When its tendon pulls, the thimble on a patient's middle finger is driven back with up to 84 N. This part must carry that thrust past the end joint to the bone behind, and let the joint bend 45°.

From the end joint, with the fingertip toward +x:
- The thimble's two ears have outer faces 9.8 mm from the finger's axis, with 2 mm rivets on the joint axis.
- The next joint back is at x = -25 and bends 80°; stay ahead of x = -20.
- A cloth sleeve, 21 mm inside, is glued over the part. Under it lie a 1 mm soft lining and a gloved finger about 18.4 mm across. Behind x = -19 the finger swells, to 21 mm at the next joint, and the lining seats on that swell.
- Two ceramic eyes, 3.5 mm across, are sewn on at x = -14, 50° to either side of the palm line.
- It is adjusted to the patient's finger once, at fitting. Sweat.

Yearly need: 25.

There is only 0.3 mm between lining and sleeve, so this has to be thin metal. Stainless 304 strip of 0.3 mm resists sweat and can be squeezed to size by hand. It is cut flat and formed round a mandrel.

Ring and stays are one piece. The ring is 8 mm wide, centred at x = -14, and 21 mm across to fill the sleeve. A 60° gap on the palm side lets it close on the finger.

From each side a flat stay, 6 mm wide, runs 10 mm forward to its rivet, 0.05 mm clear of the ear. It carries 42 N in compression. Where the 2 mm rivet bears on it, that is 42 / (0.3 x 2) = 70 MPa, which stainless takes easily. Buckling is the greater risk for so thin a strip, but over 10 mm it takes about 257 N, six times the load.

Holes of 1 mm at 42° and 54° from the palm line let thread hold the eyes to steel, not only to cloth.

Left open, the ring would spread on the finger's swell, which rises 1.3 mm in 6 mm. Without friction, 84 N there pushes outward with 84 x 6 / 1.3 = 388 N, a pull of 388 / 2π = 62 N round the ring. Friction eases that, but strip this soft bends open at about 2 N, and the sleeve hangs slack once the ring is squeezed smaller. So each end has two more 1 mm holes, 38° from the palm line at x = -11.5 and x = -16.5. Once the ring is squeezed to size, a woven polyester tape, 8 mm wide, is drawn tight across the gap, over the sleeve. Its ends are folded under, and each is sewn down through cloth and steel with four turns of 30 N thread from hole to hole. The thread passes the steel eight times at each end, so 62 N puts about 8 N on each pass. The holes are deburred, so that they don't cut it.

The model, in CadQuery:

```python
"""Long anchor ring."""

import math
from itertools import pairwise
import cadquery as cq

CLOTH_T = 0.5
TIP_WALL = 1
ANCHOR_RING_T = 0.3
ANCHOR_RING_W = 8
ANCHOR_RING_GAP = 60
ANCHOR_RING_BEND = 1.2
RING_STITCHES, RING_STITCH_D = (42, 54), 1  # angles from the palm side
TAPE_STITCHES, TAPE_STITCH_ANGLE = (-2.5, 2.5), 38  # for the tape across the gap: from the ring's middle, and from the palm side
STAY_W = 6
STAY_HOLE = 2.2
STAY_PLAY = 0.05
EAR_T = 0.8
BORE = 18  # of the tip shell
BONE, STUD = 25, 11  # the middle finger's last bone, and the stud along it


def ring_radius():
    """Of an anchor ring's outside."""
    return BORE / 2 + TIP_WALL + CLOTH_T


def ring_route():
    """Round the digit from its gap on the palm side, with a flat for each stay."""
    radius, flat = ring_radius() - ANCHOR_RING_T / 2, BORE / 2 + EAR_T + STAY_PLAY + ANCHOR_RING_T / 2
    reach, angle = math.hypot(radius, 0.5), math.radians(ANCHOR_RING_GAP / 2)
    arc = (cq.Vector(0, 0), radius)
    ends = [(cq.Vector(reach * math.cos(angle), side * reach * math.sin(angle)), 0) for side in (1, -1)]
    flats = [[(cq.Vector(edge * STAY_W / 2, flat - ANCHOR_RING_BEND) * side, ANCHOR_RING_BEND) for edge in (1, -1)] for side in (1, -1)]
    return belt(ends[0], arc, *flats[0], arc, *flats[1], arc, ends[1])


def belt(*circles):
    """The straight runs of webbing that passes round circles (centre, radius), turning left; its two ends have no
    radius. Gives for each run its start, its end and the direction to its right."""
    runs = []
    for (a, ra), (b, rb) in pairwise(circles):
        heading = math.atan2(b.y - a.y, b.x - a.x) - math.asin((rb - ra) / (b - a).Length)
        right = cq.Vector(math.sin(heading), -math.cos(heading))
        runs.append((a + right * ra, b + right * rb, right))
    return runs


def webbing(plane, runs, thickness, width):
    outside = [(start + right * (thickness / 2), end + right * (thickness / 2)) for start, end, right in runs]
    inside = [(end - right * (thickness / 2), start - right * (thickness / 2)) for start, end, right in reversed(runs)]
    outline = plane.moveTo(outside[0][0].x, outside[0][0].y).lineTo(outside[0][1].x, outside[0][1].y)
    for start, end in outside[1:]:
        outline = outline.tangentArcPoint((start.x, start.y), relative=False).lineTo(end.x, end.y)
    outline = outline.lineTo(inside[0][0].x, inside[0][0].y).lineTo(inside[0][1].x, inside[0][1].y)
    for start, end in inside[1:]:
        outline = outline.tangentArcPoint((start.x, start.y), relative=False).lineTo(end.x, end.y)
    return outline.close().extrude(width / 2, both=True)


def stitches(angle, places):
    """Pegs through the ring at an angle from the palm side, at places along x from the ring's middle."""
    outward = (0, math.cos(math.radians(angle)), math.sin(math.radians(angle)))
    return (
        cq.Workplane(cq.Plane(origin=(middle, 0, 0), xDir=(1, 0, 0), normal=outward))
        .workplane(offset=1)
        .pushPoints([(x, 0) for x in places])
        .circle(RING_STITCH_D / 2)
        .extrude(BORE - 1)
    )


middle = STUD - BONE  # of the ring, from the end joint

ring = webbing(cq.Workplane("YZ", origin=(middle, 0, 0)), ring_route(), ANCHOR_RING_T, ANCHOR_RING_W)

stay_end = middle + ANCHOR_RING_W / 2
stay = (
    cq.Workplane("XY", origin=(0, 0, BORE / 2 + EAR_T + STAY_PLAY))
    .moveTo(stay_end, -STAY_W / 2)
    .lineTo(0, -STAY_W / 2)
    .threePointArc((STAY_W / 2, 0), (0, STAY_W / 2))
    .lineTo(stay_end, STAY_W / 2)
    .close()
    .moveTo(0, 0)
    .circle(STAY_HOLE / 2)
    .extrude(ANCHOR_RING_T)
)
result = ring.union(stay).union(stay.mirror("XY"))

for side in (1, -1):
    result = result.cut(stitches(side * TAPE_STITCH_ANGLE, TAPE_STITCHES))
    for angle in RING_STITCHES:
        result = result.cut(stitches(side * angle, (0,)))
```
